A 9 mm cable bundle enters a robot's wrist along the nod axis and plugs into a small motor. As the wrist nods by ±130 degrees, the bundle twists. That twist must not reach the plugs, so something that turns with the motor has to grip the bundle.

Datum: the motor's axis where the nod axis crosses it; z runs outward along the nod axis. From 4 mm in front of the datum, toward its shaft, the motor is an octagon, 40 mm across its flats; behind that it is round, 34 mm across at most. Its socket block is 18 mm wide and 12 mm long, centred 3 mm behind the datum, and rises to z = 23. Round it is a 51 mm bore about z. A bearing begins at z = 30, and a fixed 33 mm hole runs through it from there on. The bundle should be held on the nod axis near z = 39.

Forces are a few newtons. Once the bearing and the part with that hole are out, a fitter must be able to put the piece in and pull it out through the bore without tools. 20 a year.

No screw can be reached down there, so the piece clips on. Two legs, 2 mm thick, straddle the motor and hook 0.7 mm under its side flats. Over their free length of about 19 mm, that bends them by 1.5 x 2 x 0.7 / 19² = 0.6%, which nylon takes many times. A firm pull frees them.

A 50.4 mm disc, arched over the motor, centres the piece in the bore with 0.3 mm all round. It ends at z = 28, 2 mm short of the bearing. A 26 mm wide window leaves the sockets and plugs free.

From the disc a post rises beside the axis to an open cradle at z = 39. It stays within 13 mm of the axis, so it turns freely in the 33 mm hole. The bundle is laid in and held with a cable tie.

Arch, hooks and cradle in one piece suit powder printing in PA12: no supports and no tooling for 20 a year.

The model, in CadQuery:

```python
"""Tilt cable guide. The tilt's bore centres it, and two legs clip over the motor's flats; a firm pull takes it off again."""

import math

import cadquery as cq

LEAD = 0.5  # lead-in chamfer
TILT_BEARING = (40, 52, 7)
TILT_BEARING_Y = 30
MOTOR_SIDE = 40
PLUG_W = 18

TILT_BUNDLE_D = 9
CRADLE_X = (-3.5, 8)
CRADLE_T = 2.5
GUIDE_D, GUIDE_Z, GUIDE_BARB = TILT_BEARING[1] - 1.6, (10, TILT_BEARING_Y - 2), 0.7
GUIDE_CRADLE = (0, 0, 39)


def cradle(d):
    x0, x1 = CRADLE_X
    length = x1 - x0
    return (
        cq.Workplane("XY", origin=(CRADLE_T / 2, 0, x0))
        .circle((d + CRADLE_T) / 2)
        .extrude(length)
        .cut(cq.Workplane("XY", origin=(0, 0, x0)).circle(d / 2).extrude(length))
        .cut(
            cq.Workplane("XY", origin=(-d, 0, x0))
            .box(d + 1, 2 * d, length, centered=(False, True, False))
        )
    )


(z0, z1), r = GUIDE_Z, GUIDE_D / 2
flat, edge = MOTOR_SIDE / 2, -MOTOR_SIDE / 5

disc = (
    cq.Workplane("XY", origin=(0, 0, z0))
    .circle(r)
    .extrude(z1 - z0)
    .faces("<Z")
    .edges()
    .chamfer(LEAD)
)

half = flat * math.tan(math.radians(22.5))
motor = (
    cq.Workplane("YZ")
    .polyline([
        (flat, -half), (flat, half), (half, flat), (-half, flat),
        (-flat, half), (-flat, -half), (-half, -flat), (half, -flat),
    ])
    .close()
    .extrude(GUIDE_D, both=True)
)

leg_points = [(0, z0), (0, edge), (-GUIDE_BARB, edge - GUIDE_BARB), (1, edge - 4), (2, edge - 4), (2, z0)]
leg = (
    cq.Workplane("YZ", origin=(5, 0, 0))
    .polyline([(flat + y, z) for y, z in leg_points])
    .close()
    .extrude(5)
)

plug_opening = (
    cq.Workplane("XY", origin=(-17, 0, z0))
    .box(17 + 4.5, PLUG_W + 8, z1 - z0, centered=(False, True, False))
    .edges("|Z")
    .fillet(3)
)

post_x = TILT_BUNDLE_D / 2 + 0.3
post = (
    cq.Workplane("XY", origin=(post_x, 0, z1))
    .box(12 - post_x, 10, GUIDE_CRADLE[2] + 3 - z1, centered=(False, True, False))
    .edges("|Z")
    .fillet(1)
)

result = (
    disc.cut(motor)
    .union(leg)
    .union(leg.mirror("XZ"))
    .cut(plug_opening)
    .union(post)
    .union(cradle(TILT_BUNDLE_D).translate(GUIDE_CRADLE))
)
```
